The printer's bed hangs out forward from a lifting saddle at the back of the chamber. A 15 mm aluminium carrier plate holds the bed, and two arms under the plate must carry it from the saddle. We need 120 arms a year.

Datums are the saddle's upright front face and the carrier's underside. The saddle has clearance holes for M5 at 12 and 41 mm below the underside, and its own lower edge is 52 mm below. The carrier has clearance holes for M5 at 51, 281 and 501 mm in front of the saddle. Both rows lie on the arm's centre line.

Bed, moving parts and a full print weigh 300 N together, centred 376 mm in front of the saddle and midway between the arms. Stiffness counts more than strength, because sag shows in the print. The chamber reaches 90 °C. With the bed fully down, the chamber's floor is 70 mm below the carrier.

A cantilever needs its depth at the root. The arm is 52 mm deep at the saddle, down to the saddle's lower edge, and tapers to 18 mm at its front end, 531 mm out. Bending stiffness goes with the cube of depth, so a straight 18 mm bar would have 1/24 of the stiffness at the root.

Each arm takes 150 N. Without the carrier's help its weakest section, at the rearmost top hole, sees less than 150 x 325 / (5 x 51²/6) = 22 MPa.

It is milled from 10 mm aluminium tooling plate, whose flat faces stay as supplied. Aluminium also matches the carrier: over the 450 mm between the outer screws, steel would grow 0.35 mm less in 70 K and bend the pair.

All threads are M5 and blind, 12 mm deep in the top edge and 15 mm in the rear end. The upper rear screw carries most: 56,400 N mm x 40 / (40² + 11²) = 1,310 N. The arm is symmetrical across its thickness, so one part fits both sides.

The part in OpenSCAD (millimetres):

```openscad
// Bed arm. The saddle's front face is y = 731, with the arm reaching toward -y;
// the carrier's underside is z = -51, and x = 0 is the middle of the arm's thickness.

$fn = 96;

PLATE_T = 12;
Z_PLATE_Y = 770;
RAIL_SEAT = 1;
Z_SEAT_Y = Z_PLATE_Y + RAIL_SEAT;

Z_GUIDE_BLOCK = [34, 28, 61];  // width, height over the rail's foot, length
CARRIER_Z = [-51, -36];
SADDLE_Z = [-103, 19];
SADDLE_Y = [Z_SEAT_Y - Z_GUIDE_BLOCK[1] - PLATE_T, Z_SEAT_Y - Z_GUIDE_BLOCK[1]];
ARM_T = 10;
ARM_TOP_Y = [230, 450, 680];
ARM_END_Z = [-63, -92];
M5_PITCH = 0.8;

eps = 0.01;

// A thread down from z = 0, with its core hole three pitches deeper.
module tap_blind(d, pitch, depth) {
    translate([0, 0, -depth])
        cylinder(d = d, h = depth + eps);
    translate([0, 0, -depth - 3 * pitch])
        cylinder(d = d - pitch, h = 3 * pitch + eps);
}

module bed_arm() {
    back = SADDLE_Y[0];
    top = CARRIER_Z[0];

    difference() {
        rotate([90, 0, 90])
            linear_extrude(ARM_T, center = true)
                polygon([
                    [back, top],
                    [200, top],
                    [200, top - 18],
                    [back - 40, SADDLE_Z[0]],
                    [back, SADDLE_Z[0]]
                ]);

        for (y = ARM_TOP_Y)
            translate([0, y, top])
                tap_blind(5, M5_PITCH, 12);

        for (z = ARM_END_Z)
            translate([0, back, z])
                rotate([-90, 0, 0])
                    tap_blind(5, M5_PITCH, 15);
    }
}

bed_arm();
```
